- Backbone of a welding torch, insulating live brass parts from the outer metal (113 V peak, tested at 500 V).
- Lengths from its rear end. Outside: an aluminium mount, bore 35 mm to 34 mm, 38 mm to 50.5 mm, keyed on top (6 × 20 mm, centred at 12 mm); a metal ring from 107 to 136 mm, bore 40 mm up to 123.5 mm.
- Inside: a cable plug from behind, 26.9 mm across up to 9.2 mm, 25.5 mm from 10.7 to 39 mm, then 15.9 mm, with O-rings of 1.5 mm cord at 7 mm, rooted at 24.6 mm, and at 56 mm, rooted at 13.6 mm.
- Blast air enters between these O-rings, at 11 mm and 15° above the left side seen from behind, by an elbow that seats on a 4 × 1 mm O-ring.
- A latch ring, 24.4 mm across and 5.9 mm thick, from 71 mm, moves 1.6 mm down under a thumb button on top.
- A brass receiver, 25.95 mm across, enters from the front and ends at 77.2 mm. Two 6 mm pins hold it, top and bottom, at 111.5 mm.
- Four M3 screws hold the mount at 44 mm, and four M2 the metal ring at 121 mm. A nylon M4 set screw on top, at 96.5 mm, reaches into the receiver.
- Load: 26 N m of bending at the latch.
- 1,500 a year.

It has to be structure and insulator at once, in a long stepped shape. Phenolic laminate rod does both and needs no mould: it is turned, then milled and drilled in a jig.

The bore is 27 mm round the plug's wide part, leaving a 4 mm wall inside the mount, or 2.1 mm under the key. Then it narrows to 16.1 mm, where the front O-ring seals. A taper leads each ring in. At 71 mm it opens to 26 mm for latch and receiver. The step between is the wall that the latch ring slides on, and the 1.6 mm between ring and bore is its travel.

The waist is 41 mm across. The button's pocket and spring seat weaken it there, but 26 N m still give only about 6 MPa. Further forward it swells to 44.6 mm, then drops to 39.95 mm for the metal ring. A nose runs on beyond the ring's seat to 136 mm, which lengthens the surface path from that ring to the live receiver.

The part in CadQuery (millimetres):

```python
"""Housing. It lies along z from its rear end, with its top toward +y; stations named _X count from 10 mm behind that end."""

import math
import cadquery as cq


class Drilled:
    """A hole: its mouth is sunk to `sink`; with a pitch it is tapped to its depth. It ends in a point, flat, or through."""

    def __init__(self, d, depth, sink=0, pitch=0, end="point", reamed=False):
        self.d = d
        self.depth = depth
        self.sink = sink
        self.pitch = pitch
        self.end = end
        self.reamed = reamed

    @property
    def core(self):
        return self.d - self.pitch

    @property
    def core_depth(self):
        return self.depth + 2 * self.pitch


def sin(angle):
    return math.sin(math.radians(angle))


def cos(angle):
    return math.cos(math.radians(angle))


def tan(angle):
    return math.tan(math.radians(angle))


def polar(radius, angle):
    return radius * cos(angle), radius * sin(angle)


TOP = 90
BOTTOM = 270
DRILL_POINT = 118
RAMP = 15  # lead-in that the rear O-ring rides over
HOUSING_X = 10
AIR_X = 21
MOUNT_SCREW_X = 54
CATCH_X = 84
KEY_X = 106.5
RING_X = 117
RING_SCREW_X = 131
BODY_KEY_X = 22
RECEIVER_PIN_X = 121.5
COLLAR_X = 143
AIR_ANGLE = 15
BODY_KEY_W, BODY_KEY_L, BODY_KEY_R, BODY_KEY_PLAY = 6, 20, 15.6, 0.02
MOUNT_FLOOR = 50.5
MOUNT_STEP = 34
MOUNT_SCREW_ANGLES = (175, 205, 355, 25)
HOUSING_D, HOUSING_L, WAIST_D, WAIST_ROOT, TAIL_D, REAR_SPIGOT_D, FRONT_SPIGOT_D = 44.6, 136, 41, 37.5, 34.95, 37.95, 39.95
HOUSING_REAR = [(TAIL_D, 0, 0.8), (TAIL_D, MOUNT_STEP + 0.5), (REAR_SPIGOT_D, MOUNT_STEP + 0.5, 0.5), (REAR_SPIGOT_D, MOUNT_FLOOR),
                (WAIST_D, MOUNT_FLOOR, 0.3), (WAIST_D, 62, 0.6)]
HOUSING_WAIST = [(WAIST_ROOT, 62), (WAIST_ROOT, 65), (WAIST_D, 69)]
HOUSING_NOSE_D, HOUSING_NOSE = 35.8, COLLAR_X - 1 - HOUSING_X  # the nose runs on into the plastic collar of the nut in front, and keeps the metal ring far from live metal
HOUSING_FRONT = [(WAIST_D, 77.5), (HOUSING_D, 86), (HOUSING_D, RING_X - HOUSING_X, 0.3), (FRONT_SPIGOT_D, RING_X - HOUSING_X),
                 (FRONT_SPIGOT_D, HOUSING_NOSE, 0.6), (HOUSING_NOSE_D, HOUSING_NOSE), (HOUSING_NOSE_D, HOUSING_L, 0.5)]
LATCH_T, SOCKET_D = 6, 26
LATCH_WALL = CATCH_X - LATCH_T / 2 - HOUSING_X
HOUSING_BORE = [(28, 0), (27, 0.5 / tan(RAMP)), (27, 40), (17.5, 40, 0.5), (17.5, 51), (16.1, 53.5), (16.1, LATCH_WALL), (SOCKET_D, LATCH_WALL), (SOCKET_D, HOUSING_L, 0.6)]
MOUNT_SCREW_THREAD = Drilled(3, 6.5, sink=3.4, pitch=0.5)
AIR_SEAL_SEAT = Drilled(6.2, 0.8, end="flat")
AIR_HOLE = Drilled(2.5, 5, end="through")
WAIST_PIT_ANGLE, WAIST_PIT = 69, Drilled(3.5, 1.5)  # beside the catch
KEY_RECESS, KEY_RECESS_R, KEY_HOLE = (9, 6), 21.6, Drilled(4, 9.6, sink=4.5, pitch=0.7, end="through")
RING_SCREW_ANGLES = (115, 175, 295, 355)
RING_SCREW_THREAD = Drilled(2, 4.7, pitch=0.4)
ELBOW_TIP_R = 17.5
BUTTON_CORNER = 1.6
CATCH_POCKET, CATCH_POCKET_R, CATCH_SPRING_R = (6.9, 9.4), 17.6, 14.5
CATCH_SPRING_SEAT, CATCH_HOLE = Drilled(6.4, CATCH_POCKET_R - CATCH_SPRING_R, end="flat"), Drilled(4.9, 5.5, end="through")
RECEIVER_PIN_ANGLES = (TOP, BOTTOM)
RECEIVER_PIN_SEAT = Drilled(6, 3.2, sink=6.5, end="flat", reamed=True)
RECEIVER_PIN_HOLE = Drilled(RECEIVER_PIN_SEAT.d, 7.5, sink=6.8, end="through", reamed=True)


def half_section(outside, bore):
    """The outline that a round piece is revolved from; a corner's third number is its chamfer."""
    corners = outside + bore[::-1]
    points = []
    for i, (d, z, *edge) in enumerate(corners):
        corner = cq.Vector(d / 2, z, 0)
        if edge:
            for near in (corners[i - 1], corners[(i + 1) % len(corners)]):
                side = cq.Vector(near[0] / 2, near[1], 0) - corner
                points.append(corner + side.normalized() * edge[0])
        else:
            points.append(corner)
    return cq.Workplane("XZ").polyline(points).close()


def cut_key_seat(body, width, z):
    seat = cq.Workplane(radial(TOP, BODY_KEY_R, z)).slot2D(BODY_KEY_L + BODY_KEY_PLAY, width).extrude(BODY_KEY_W)
    return body.cut(seat)


def cut_holes(body, hole, places):
    """Drills the hole along -z of each place."""
    depth = hole.depth if hole.end == "through" else hole.core_depth
    above = 0.1
    wall = [(hole.sink + 2 * above, above), (hole.d, -(hole.sink - hole.d) / 2)] if hole.sink else [(hole.d, above)]
    wall += [(hole.d, -hole.depth)] + [(hole.core, -hole.depth), (hole.core, -depth)] * (depth > hole.depth)
    tip = depth + (hole.end == "point") * hole.core / 2 / tan(DRILL_POINT / 2)
    drill = half_section(wall, [(0, above), (0, -tip)]).revolve(360, (0, 0, 0), (0, 1, 0)).val()
    for place in places:
        body = body.cut(cq.Workplane(obj=drill.moved(place.location)))
    return body


def radial(angle, radius, z):
    """A place on a round piece: its z points outward, its x along the piece."""
    return cq.Plane(origin=(*polar(radius, angle), z), xDir=(0, 0, 1), normal=(*polar(1, angle), 0))


catch, key = radial(TOP, CATCH_POCKET_R, CATCH_X - HOUSING_X), radial(TOP, KEY_RECESS_R, KEY_X - HOUSING_X)
housing = half_section(HOUSING_REAR + HOUSING_WAIST + HOUSING_FRONT, HOUSING_BORE).revolve(360, (0, 0, 0), (0, 1, 0))
for place, size in ((catch, CATCH_POCKET), (key, KEY_RECESS)):
    pocket = cq.Workplane(place).rect(*size).extrude(HOUSING_D / 2 - CATCH_POCKET_R).edges("|Y").fillet(BUTTON_CORNER)
    housing = housing.cut(pocket)
housing = cut_holes(housing, CATCH_SPRING_SEAT, [catch])
housing = cut_holes(housing, CATCH_HOLE, [catch])
housing = cut_holes(housing, KEY_HOLE, [key])
housing = cut_holes(housing, MOUNT_SCREW_THREAD, [radial(a, REAR_SPIGOT_D / 2, MOUNT_SCREW_X - HOUSING_X) for a in MOUNT_SCREW_ANGLES])
housing = cut_holes(housing, RING_SCREW_THREAD, [radial(a, FRONT_SPIGOT_D / 2, RING_SCREW_X - HOUSING_X) for a in RING_SCREW_ANGLES])
for hole in (AIR_SEAL_SEAT, AIR_HOLE):
    housing = cut_holes(housing, hole, [radial(AIR_ANGLE, ELBOW_TIP_R, AIR_X - HOUSING_X)])
housing = cut_key_seat(housing, BODY_KEY_W, BODY_KEY_X - HOUSING_X)
housing = cut_holes(housing, RECEIVER_PIN_HOLE, [radial(a, FRONT_SPIGOT_D / 2, RECEIVER_PIN_X - HOUSING_X) for a in RECEIVER_PIN_ANGLES])
housing = cut_holes(housing, WAIST_PIT, [radial(WAIST_PIT_ANGLE, WAIST_D / 2, CATCH_X - HOUSING_X)])

result = housing
```
